A belt grinder's serrated contact wheel needs its working face: the elastic ring that backs the abrasive belt under the work. We make 5,000 a year.

What it must do:
- Bond to a metal rim 171 mm across and 80 mm wide, covering its full width.
- Finish at 199 mm across, within 1 mm, and carry a 75 mm belt that is tracked by tilting the axle.
- Run at up to 3,450 rpm in dry metal dust, with the belt pulling at 250 N a strand and the work pressed on at up to 200 N.
- Press the grains harder than a smooth face would, with no siren note and no chatter on bars from 20 mm wide.

The rubber moulds available open only in a straight line. The wheel can be held by its bearing seats for work after moulding.

Straight cross grooves would hit the work one after another and howl, so these run at 45 degrees. They repeat every 17.8 mm along the axis, and a 20 mm bar therefore always spans a full repeat. Land is a little under half the face, which roughly doubles the pressure on the grains.

The ring is natural rubber, 70 Shore A, 14 mm thick. Grooves 7 mm deep leave 7 mm of solid rubber over the bond. Leaning flanks broaden each land towards its foot, and a 1.2 mm root radius guards against tearing.

A straight-opening mould can't release a helix. The ring is moulded plain onto the rim, then ground with a module 4 hob, which fixes the spacing and the flank angle; 34 grooves fit round. They run out through both sides, so the hob passes straight across. The face is trued from the bearing seats as a plain cylinder, since the axle does the tracking, and its edges get 1 mm chamfers.

The part in build123d (millimetres):

```python
"""Tread."""

from math import pi, radians, sin, tan
from build123d import *

WHEEL_D = 199
WIDTH = 80  # takes a 75 wide abrasive belt, ISO 2976
RIM_D = 171
GROOVES = 34
HELIX = 45  # from the axis at half depth, left-handed
MODULE = 4  # the grooves lie pi times this apart, square to their run
GROOVE_DEPTH = 7
GROOVE_FLOOR = 4.2
FLANK = 21  # lean of the groove's sides along the axis; a hob cuts none steeper
GROOVE_ROOT = 1.2  # radius, so that the lands don't tear at their feet
TREAD_CHAMFER = 1
WHEEL_R = WHEEL_D / 2
RIM_R = RIM_D / 2
RIM_Z = WIDTH / 2
ROOT_R = WHEEL_R - GROOVE_DEPTH
LEAD = pi * MODULE * GROOVES / sin(radians(HELIX))


def groove():
    """One helical groove: it crosses +x at mid-width and runs out through both sides."""
    start, height = -RIM_Z - GROOVE_DEPTH, GROOVE_DEPTH + 1
    with BuildPart() as cutter:
        with BuildLine():
            Helix(LEAD, -2 * start, WHEEL_R, center=(0, 0, start), lefthand=True)
        with BuildSketch(Plane.XZ) as section:
            with Locations((ROOT_R + height / 2, start)):
                Trapezoid(GROOVE_FLOOR + 2 * height * tan(radians(FLANK)), height, 90 - FLANK, rotation=90)
            fillet(section.vertices().group_by(Axis.X)[0], GROOVE_ROOT)
        sweep(is_frenet=True)
    return cutter.part.rotate(Axis.Z, -360 * start / LEAD)


cutter = groove()
with BuildPart() as tread:
    Cylinder(WHEEL_R, WIDTH)
    chamfer(tread.edges().filter_by(GeomType.CIRCLE), TREAD_CHAMFER)
    Hole(RIM_R)
    with PolarLocations(0, GROOVES):
        add(cutter, mode=Mode.SUBTRACT)

result = tread.part
```
